A flat lead, 8 x 2 mm, coils on edge in a recess in the side of a robot's wrist and works as the joint swings ±90 degrees. Close that recess, and hold the coil's outer end so that it can't creep.

Datum: the joint's axis on the cheek's outer face; x back, z up. The cheek is round at the rear, 17.5 mm radius, and runs forward to x −30.5 at z ±17.5. There a yoke stands 3 mm proud. The recess has 15.5 mm radius and is 5.4 mm deep. A channel 6.4 mm wide leads the lead up and out of it; at z 15 its front wall is at x −14.2. The coil's core stands 2.7 mm proud of the cheek.

For fixing there is an M2 thread at (−17.5, −1) and a hole, 2.3 mm wide and 3 deep, at (−15.5, −12.5). Indoor use, 240 a year.

An 8 mm lead on edge doesn't fit a 5.4 mm recess, so the cover carries the rest of the room. It is 4.4 mm thick and hollowed 3.2 mm, which gives 8.6 mm in all and clears the coil's core by 0.5 mm. A 1.2 mm skin remains.

A peg 4.5 mm across hangs 8.3 mm from the hollow's roof into the channel, 1.7 mm from its front wall. Closing the cover thus pinches the 2 mm lead without another fastener.

Round the room only 2 mm of wall is left, so there is space for fixings in front alone. One countersunk M2 screw holds the cover there, and a 2 mm peg 11.7 mm away keeps it from turning. The front edge stops 0.3 mm short of the yoke; its lower corner is cut away.

I print it in PA12 powder: thin skin, pegs and hollow come in one piece, and 240 a year wouldn't repay a mould.

CAD program (build123d, mm):

```python
"""Wrist cover. The joint's axis is the y axis; the cheek's outer face lies at y = -42, and the cover stands out from it toward -y."""

import math
from functools import cache
from build123d import *

CLEAR = {2: 2.4, 2.2: 2.6, 3: 3.4, 4: 4.5, 5: 5.5, 6: 6.6}
SUNK_HEAD = 2.24
LEAD_IN = 0.4
CORE_D = 2
LEAD_GRIP = 1.7
CHEEK_OUT = 42
BEARING_W = 5
BEARING_AT = 30.6
LOOP_FLOOR, LOOP_WAY, LOOP_PEG, TWIST_WAY = BEARING_AT + BEARING_W + 1, 6.4, 4.5, (9, 22, 27)  # the way out of a loop's room; where the lead is turned flat: width, from, to
LOOPS = {"shoulder": (17, 218, 1, 15, 22), "elbow": (17, 52, 1, 13.2, 9), "pitch": (15.5, 175, -1, 14, 20)}
COVER_SKIN = 1.2
WRIST_COVER_T = 4.4
WRIST_COVER_SCREW, WRIST_COVER_PEG, PEG_D = (-17.5, -1), (-15.5, -12.5), 2
WRIST_R = 17.5
CHEEK_FRONT = 30.5
Y = Vector(0, 1, 0)
UP = (Align.CENTER, Align.CENTER, Align.MIN)
CUT = Mode.SUBTRACT


def polar(radius, angle):
    return radius * math.cos(math.radians(angle)), radius * math.sin(math.radians(angle))


def aimed(spots, into, depth=0):
    return [Plane(Vector(s) + into * depth, z_dir=into).location for s in spots]


def drill(spots, into, diameter, depth):
    with Locations(*aimed(spots, into)):
        Cylinder(diameter / 2, depth, align=UP, mode=CUT)


def sink(spots, into, mouth, diameter):
    with Locations(*aimed(spots, into)):
        Cone(mouth / 2, diameter / 2, (mouth - diameter) / 2, align=UP, mode=CUT)


def countersink(spots, into, size, depth):
    drill(spots, into, CLEAR[size], depth)
    sink(spots, into, SUNK_HEAD * size, CLEAR[size])


def boss(centre, along, diameter, height, lead_in=LEAD_IN):
    with Locations(*aimed([centre], along)):
        Cylinder(diameter / 2, height - lead_in, align=UP)
        if lead_in:
            with Locations((0, 0, height - lead_in)):
                Cone(diameter / 2, diameter / 2 - lead_in, lead_in, align=UP)


def side(y):
    """The upright plane at y, seen from the near side; it extrudes toward -y."""
    return Plane.XZ.offset(-y)


def span(x0, x1, y0, y1, radius=0, mode=Mode.ADD):
    with Locations(((x0 + x1) / 2, (y0 + y1) / 2)):
        if radius:
            RectangleRounded(abs(x1 - x0), abs(y1 - y0), radius, mode=mode)
        else:
            Rectangle(abs(x1 - x0), abs(y1 - y0), mode=mode)


def nearest(sketch, *points):
    return [sketch.vertices().sort_by_distance(p)[0] for p in points]


def tangent(radius, point, hand):
    return polar(radius, math.degrees(math.atan2(point[1], point[0]) + hand * math.acos(radius / math.hypot(*point))))


def teardrop(radius, points, radii):
    """A round head about the origin that runs out to corners, which are listed anticlockwise."""
    first, last = tangent(radius, points[0], -1), tangent(radius, points[-1], 1)
    away = math.degrees(math.atan2(-points[0][1] - points[-1][1], -points[0][0] - points[-1][0]))
    with BuildSketch() as sketch:
        with BuildLine():
            Polyline(first, *points, last)
            ThreePointArc(last, polar(radius, away), first)
        make_face()
        for point, r in zip(points, radii):
            if r:
                fillet(nearest(sketch, point), r)
    return sketch.sketch


def loop_spot(joint, along, inside=CORE_D / 2):
    """A point of the way out of a loop's room, so far along it and inside its outer wall, as (x, z)."""
    radius, angle, hand = LOOPS[joint][:3]
    point = Vector(radius - inside, hand * along).rotate(Axis.Z, angle)
    return point.X, point.Y


def loop_way(joint, width, start, end, inside=CORE_D / 2):
    SlotCenterPoint(loop_spot(joint, (start + end) / 2, inside), loop_spot(joint, end, inside), width)


def loop_room(joint, width=LOOP_WAY):
    """The room in which the lead lies on edge as a clock spring, and the way out of it."""
    radius, *_, run = LOOPS[joint]
    with BuildSketch() as room:
        Circle(radius)
        loop_way(joint, width, 0, run, width / 2)
        if joint == "shoulder":
            loop_way(joint, *TWIST_WAY)
    return room.sketch


def cover_inside(joint, thickness, screws):
    """The upper part of a loop's room, and a peg that pinches the loop's outer end against the cheek's wall."""
    ceiling, (x, z) = CHEEK_OUT + thickness - COVER_SKIN, loop_spot(joint, LOOPS[joint][3], LEAD_GRIP + LOOP_PEG / 2)
    extrude(side(-CHEEK_OUT) * loop_room(joint, LOOP_PEG), amount=thickness - COVER_SKIN, mode=CUT)
    boss((x, -ceiling, z), Y, LOOP_PEG, ceiling - LOOP_FLOOR - 0.3, 0.8)
    countersink([(x, -CHEEK_OUT - thickness, z) for x, z in screws], Y, 2, thickness)


def wrist_outline(radius=WRIST_R, front=CHEEK_FRONT, corner=0):
    return teardrop(radius, [(-front, radius), (-front, -radius)], (corner, corner))


@cache
def make_wrist_cover():
    front = CHEEK_FRONT - 0.3
    with BuildPart() as part:
        with BuildSketch(side(-CHEEK_OUT)) as outer:
            add(wrist_outline(WRIST_R, front, 2))
            span(-2 * front, -20.5, -2 * front, -3, 2, CUT)
            fillet(nearest(outer, (-front, -3), (-20.5, -WRIST_R)), 2)
        extrude(amount=WRIST_COVER_T)
        fillet(part.faces().sort_by(Axis.Y)[0].edges(), COVER_SKIN)
        cover_inside("pitch", WRIST_COVER_T, [WRIST_COVER_SCREW])
        boss((WRIST_COVER_PEG[0], -CHEEK_OUT, WRIST_COVER_PEG[1]), Y, PEG_D, 2, 0.3)
    return part.part


result = make_wrist_cover()
```
